- Purpose: cover and spread the light of a headlight in a toy drone's nose.
- Light source: a standard 3 mm LED on the lens axis. Its 3.8 mm flange touches the seat plane from behind. Ahead of that plane the 3.0 mm body is straight for 2.66 mm and ends in a dome at 4.16 mm.
- Seat: a round hole of 6.55 mm, widening slightly forward, with a flat shoulder at the seat plane. The shoulder has a 4.0 mm hole for the LED.
- The nose skin slants across the hole. It lies 1.0 mm ahead of the seat plane on the outer side, 3.5 mm on the axis and 6.1 mm on the inner side.
- The light must be seen from ahead and from the side, so the tip has to clear the skin all round.
- Outdoor use, dry, with knocks from landings.
- 120,000 a year.

The slanting skin sets the length. It stands 6.1 mm ahead of the seat on the inner side, so the lens is 6.5 mm long and its tip just clears the skin there. On the outer side most of the lens is exposed, which makes it visible from the side.

Clear polycarbonate takes knocks better than acrylic. Injection moulding gives the polished dome and the LED pocket together. The mould parts at the foot and is fed there, so the seat hides both marks.

The body is 6.4 mm across, for 0.15 mm of play in the hole and room for cement. The front is domed over the last 2.4 mm, to an arc of 3.2 mm radius.

The pocket is 3.14 mm wide at the mouth and narrows to 3.06 mm, so it centres the LED and leaves the core. It then cones in to a floor at 4.3 mm, 0.14 mm beyond the LED's tip.

The model, in CadQuery:

```python
"""Headlight lens. A dome over a pocket for a 3 mm LED.

The seat plane is z = 0 and +z points ahead. LENS_SEAT_Y and LENS_TIP_Y are places along the drone, whose nose points to -y; only their difference, the length, is used."""

import cadquery as cq

LENS_D = 6.4
LENS_TIP_Y = -81.8
LENS_DOME = 2.4
LENS_SEAT_Y = -75.3

r, length, flat = LENS_D / 2, LENS_SEAT_Y - LENS_TIP_Y, 0.3
lens = (
    cq.Workplane("XZ")
    .moveTo(flat, length)
    .radiusArc((r - 0.05, length - LENS_DOME), r)
    .lineTo(r, 0)
    .lineTo(1.57, 0)
    .lineTo(1.53, 3.4)
    .lineTo(0.8, 4.3)
    .lineTo(0, 4.3)
    .lineTo(0, length)
    .close()
    .revolve(360, (0, 0, 0), (0, 1, 0))
)

result = lens
```
